- Body of a small tank in which three process gases mix before they go to a furnace.
- Datum: the tank's middle, on its horizontal axis x.
- Underneath, four gas connectors at x = -184, 0, 92 and 184 mm, and a drain at x = 46. On top, a pressure gauge's connector at x = 46.
- Each connector has a spigot 8 mm in diameter and 2 mm long, behind a 12 mm hexagon. All are welded gas-tight.
- A flat plate 78 mm in diameter closes each end. Its foot reaches 26 mm outward and stands on a deck, which ends at x = 225.
- Up to 3 bar of nitrogen, argon or oxygen, at room temperature. Nothing may rust or shed particles.
- 40 tanks a year.

Stock tube does nearly all of this job: 70 x 2 mm in 316L, sawn to 392 mm, drilled and passivated. It holds about 1.3 litres.

- **Length:** the outer connectors' hexagons reach about 191 mm from the middle, so the ends at 196 mm leave some 5 mm for welding. With the end plate's foot the tank reaches 222 mm, 3 mm short of the deck's edge.
- **Wall:** pressure asks for little. Hoop stress is 0.3 MPa x 66 / (2 x 2) = 5 MPa, and about three times that beside a hole. The 2 mm match the connectors' spigots, which end about flush inside and leave no pocket.
- **Diameter:** the end plates stand at least 4 mm proud all round, which gives the weld a corner to lie in.
- **Holes:** six of 8 mm, all in one upright plane. Gauge and drain share one straight pass of the drill.

The part in FreeCAD (millimetres):

```python
"""Tank shell."""

import FreeCAD as App
import Part
from FreeCAD import Vector


def row(pitch, count, middle=0):
    return [middle + pitch * (k - (count - 1) / 2) for k in range(count)]


CONNECTOR_SPIGOT = 8
CHANNEL_X = row(92, 5)
MIXED_X = [CHANNEL_X[0], *CHANNEL_X[2:]]
TANK_D = 70
TANK_L = 392
TANK_WALL = 2
TANK_TAP_X = 46


def cylinder_x(d):
    return Part.makeCylinder(d / 2, TANK_L, Vector(-TANK_L / 2, 0, 0), Vector(1, 0, 0))


shell = cylinder_x(TANK_D).cut(cylinder_x(TANK_D - 2 * TANK_WALL))

holes = [Part.makeCylinder(CONNECTOR_SPIGOT / 2, TANK_D, Vector(x, 0, -TANK_D)) for x in MIXED_X]
holes.append(Part.makeCylinder(CONNECTOR_SPIGOT / 2, 2 * TANK_D, Vector(TANK_TAP_X, 0, -TANK_D)))

result = shell.cut(holes)
Part.show(result)
```
